A helicopter's flybar is a 4 mm steel rod that is twisted a few degrees once a turn, at 22 Hz, to pitch its paddles. This arm does the twisting; there are two per aircraft, so 80 a year. With the rod along y and the datum at its middle, a control link acts at a ball centred on (26, −9, 0), with up to 10 N along z. The ball stands 4 mm off its seat on an M3 screw along x. The rod is free to be gripped only beyond y = −49, where the arm also bears on a bearing's spacer. A moving lever sweeps the space below z = 3 from y = −44 to −14, outside x = 12. Pivot screw heads reach x = 15.2 near y = 0.

The grip and the ball lie on opposite sides of a moving lever, so the arm has to arch over it. I mill it from 7075, which stands the reversing load at small sections.

A 15 mm long block is bored 4.05 mm for the rod and held by one M3 set screw. The link twists with 10 × 26 = 260 N mm. The screw, pressing with about 1 kN, holds 2 × 0.15 × 1,000 × 2 = 600 N mm.

From the block a beam 5.5 mm wide runs to just short of the pivot, its inner face 1.3 mm outside the screw heads. Over the lever only the top 4.5 mm remains, from z = 4 to 8.5. At the arch's root the load gives 10 × 36 / (5.5 × 4.5²/6) = 19 MPa. Beyond the lever the full 13 mm depth returns, to carry the ball's M3 thread.

CAD program (CadQuery, mm):

```python
"""Flybar arm. Origin at the flybar's middle."""

import cadquery as cq

BALL_FOOT = 4
SEESAW_END = 48
CAGE_X, CAGE_Y = 26, -9
FLYBAR_D = 4

FLYBAR_ARM_AT = SEESAW_END + 8.5

face, near = CAGE_X - BALL_FOOT, -SEESAW_END - 1
low, high = -4.5, 8.5

# corners (x, y, radius)
corners = [
    (-7, near, 0),
    (-7, near - 15, 3),
    (5, near - 15, 5),
    (face, -42, 12),
    (face, CAGE_Y + 3.8, 0),
    (face - 5.5, CAGE_Y + 3.8, 0),
    (face - 5.5, -40, 6),
    (10, near, 3),
]

arm = (
    cq.Workplane("XY", origin=(0, 0, low))
    .polyline([(x, y) for x, y, r in corners])
    .close()
    .extrude(high - low)
)
for x, y, r in corners:
    if r:
        upright = cq.selectors.NearestToPointSelector((x, y, (low + high) / 2))
        arm = arm.edges("|Z").edges(upright).fillet(r)

# arches over the moving lever
arch = cq.Workplane("XY", origin=(12, -45, low)).box(
    face - 12, CAGE_Y - 4 + 45, 4 - low, centered=False
)
flybar_hole = (
    cq.Workplane("XZ", origin=(0, near, 0)).circle((FLYBAR_D + 0.05) / 2).extrude(15)
)
clamp_hole = cq.Workplane("YZ", origin=(-7, -FLYBAR_ARM_AT, 0)).circle(3 / 2).extrude(6)
ball_hole = cq.Workplane("YZ", origin=(face, CAGE_Y, 0)).circle(3 / 2).extrude(-5.5)

result = arm.cut(arch).cut(flybar_hole).cut(clamp_hole).cut(ball_hole)
```
